The exhaust of an oil-sealed pump leaves through its oil fill hole, by way of a mist filter. This part screws into the hole and carries the filter. Heights are from the hole's seating face.
1. The hole is M24 x 1.5, 7.5 deep. Its seating face is 32 mm across and holds an O-ring 24 x 1.5 in a groove 28 mm across. The roof around it rises up to 2.5 mm.
2. The filter is a tube, 33 mm outside and 26 inside. Gas enters its bore from below and leaves through its wall. A spring holds it down with 6 N.
3. Oil caught outside the tube must run back into the pump.
4. A lid with a 44 mm bore fits over the part from 7 to 12 mm up, and must never come off.
5. Oil mist at up to 90 °C and 0.1 bar; about 124 L/min at the start.
6. Made 20,000 times a year, and unscrewed by hand.

Glass-filled nylon stands hot oil, moulds its own thread and welds to a lid. The M24 thread is 8 mm long and formed by two splits in the tool. Inside it the gas has a passage at least 18.4 mm wide, with at least 1.6 mm of wall left under the thread's roots.

A neck of 31 mm seats inside the 32 mm face and covers the O-ring. Above the roof's edge the cap widens in steps to 39 and 44.8 mm, to take filter and lid.

The filter stands on a flat shelf 6.5 mm up, in a ring 0.7 mm clear of it all round. A groove 1.2 mm wide and 1 mm deep runs under the filter's wall, so oil caught outside drains back to the bore.

Round the rim, a band 1.5 mm high and 44.8 mm across melts into the lid. Above it the rim is 0.2 mm smaller in radius than the lid's bore, which guides the lid on. A band of 44 mm would only just meet the lid's 44 mm bore: nothing would overlap, so nothing would melt, and the lid could come off. The band's 44.8 mm gives an ultrasonic weld 0.4 mm to melt on each side.

CAD program (CadQuery, mm):

```python
"""Exhaust cap."""

import cadquery as cq

FILLER_D = 24
CAP_NECK = 31
CAP_STEP = 39
LID_FROM = 7
LID_BORE, WELD_L, CAP_TOP, CAP_STUD = 44, 1.5, 12, 8
WELD_MELT = 0.4  # the weld band's overlap with the lid, on each side
ELEMENT_D = 33
ELEMENT_BORE = 26
ELEMENT_Z = 6.5

r, neck, step, rim, seat = FILLER_D / 2, CAP_NECK / 2, CAP_STEP / 2, LID_BORE / 2, ELEMENT_D / 2 + 0.7
outside = [(r - 0.8, -CAP_STUD), (r, 0.8 - CAP_STUD), (r, 0), (neck - 0.2, 0), (neck, 2.5), (step - 0.2, 4.5), (step, LID_FROM),
           (rim + WELD_MELT, LID_FROM), (rim + WELD_MELT, LID_FROM + WELD_L), (rim - 0.2, LID_FROM + WELD_L), (rim - 0.3, CAP_TOP)]
inside = [(rim - 2.4, CAP_TOP), (rim - 2.5, LID_FROM + 2.5), (seat + 0.2, LID_FROM + 2), (seat, ELEMENT_Z),
          (ELEMENT_BORE / 2 + 0.2, ELEMENT_Z), (ELEMENT_BORE / 2, 3.5), (r - 2.5, 1.5), (r - 2.8, -CAP_STUD)]
cap = cq.Workplane("XZ").polyline(outside + inside).close().revolve(360, (0, 0, 0), (0, 1, 0))

# drains caught oil back under the element
drain = (
    cq.Workplane("XY", origin=(r, 0, ELEMENT_Z - 1))
    .box(seat - 0.1 - r, 1.2, 1, centered=(False, True, False))
)

result = cap.cut(drain)
```
